- Takes one phase from the fuse to the cable terminal of a tap-off box, through a current transformer: 530 A continuous, in air at 65 °C.
- Datum: fuse jaw centre; distances run left, all in one line.
- Jaw: two fingers, 32 mm wide, 10 mm apart at the root, on two M6 bolts 10 mm in front of and behind the centre. A closing fuse drags it rearward with 73 N.
- Plastic switch base: M5 screw from behind at 14.5 mm; a wall at 36.5 mm with a slot that narrows from 11.4 mm at the link's front edge to 10.6 mm at its rear edge.
- Transformer: at 41.5 to 71.5 mm, window 40.5 x 10.5 mm. It slides on from the terminal end, and its clamp reaches to 83.5 mm.
- Fused voltage tap: M5 thread, body 20 mm across, on the door side between transformer and terminal.
- Insulating post, M6, from behind at 119.5 mm. Base and post meet the link 20 mm behind the jaw bolts' centre.
- Terminal: copper angle, 40 mm wide, on an M12 bolt at 132.5 mm.
- A fixed guard covers this area.
- 1,500 a year, three per box.

The transformer's window decides the shape: a straight bar, 40 x 10 mm, with nothing standing out from it. It fills the window with 0.5 mm to spare each way and carries 530 / 400 = 1.3 A/mm², for about 2 W of loss.

ETP copper bar is sawn to 168.5 mm, drilled, tapped and tinned. I leave it without epoxy. A 0.3 mm coat on both faces would make it 10.6 mm thick, too much for the window, and the guard already keeps fingers away.

One end is flush with the jaw's fingers. The other runs 20 mm past the 13.5 mm terminal hole, so the angle's 40 mm leg lies fully on copper.

The voltage tap's thread is in the front edge at 95.5 mm, where its body clears the transformer's clamp by 2 mm. The M5 and M6 threads for base and post are in the rear edge. All are 16 mm deep. The post sits 13 mm from the terminal bolt, so it takes the cable's pull close to where it acts.

The model, in build123d:

```python
"""Load link. x = 0 is the middle of the box: the jaw's centre is at x = -13.5, left is -x, and +z points to the door."""

from math import radians, tan
from build123d import *

M6_HOLE = 6.6
BAR_H = 40
BAR_T = 10
BAR_R = 15
FUSE_X = 44
BAR_END = -166
TERMINAL_D = 13.5
POST_IN = 33
TAP_DEPTH = 16
TAP_X = -109
FINGER_W = 32
JAW_BOLTS = (-10, 10)
LOAD_JAW = -57.5
LINK_SCREWS, LOAD_PATH = (-72, 55, 80), [(FUSE_X + LOAD_JAW + FINGER_W / 2, 0), (BAR_END, 0)]


def holes(d, places=((0, 0),), z=(-300, 300), plane=Plane.XY):
    with Locations(*[plane.location * Pos(x, y, sum(z) / 2) for x, y in places]):
        Cylinder(d / 2, abs(z[1] - z[0]), mode=Mode.SUBTRACT)


def folded(plane, points, t, width, r=None):
    """A strip bent along its middle line, with an inside radius of one thickness unless given."""
    points = [plane.from_local_coords(p) for p in points]
    with BuildLine() as path:
        here = points[0]
        for corner, following in zip(points[1:], points[2:]):
            into, out = (corner - here).normalized(), (following - corner).normalized()
            setback = ((r or t) + t / 2) * tan(radians(into.get_angle(out)) / 2)
            Line(here, corner - into * setback)
            here = corner + out * setback
            TangentArc(corner - into * setback, here, tangent=into)
        Line(here, points[-1])
    with BuildSketch(Plane(points[0], x_dir=plane.z_dir, z_dir=points[1] - points[0])) as section:
        Rectangle(width, t)
    sweep(section.sketch, path.wire())


path = LOAD_PATH
jaws = [FUSE_X + LOAD_JAW]
under = [(5, FUSE_X + LINK_SCREWS[0]), (6, BAR_END + POST_IN)]
tap = TAP_X

end, y = path[-1]
with BuildPart() as bar:
    folded(Plane.XY, path, BAR_T, BAR_H, BAR_R)
    holes(M6_HOLE, [(x, z) for x in jaws for z in JAW_BOLTS], plane=Plane.XZ)
    for d, x in under:
        holes(d, [(x, y)], (-BAR_H / 2, TAP_DEPTH - BAR_H / 2))
    if tap is not None:
        holes(5, [(tap, y)], (BAR_H / 2 - TAP_DEPTH, BAR_H / 2))
        holes(TERMINAL_D, [(end + BAR_H / 2, 0)], plane=Plane.XZ)  # DIN 43673 bar end 40

result = bar.part
```
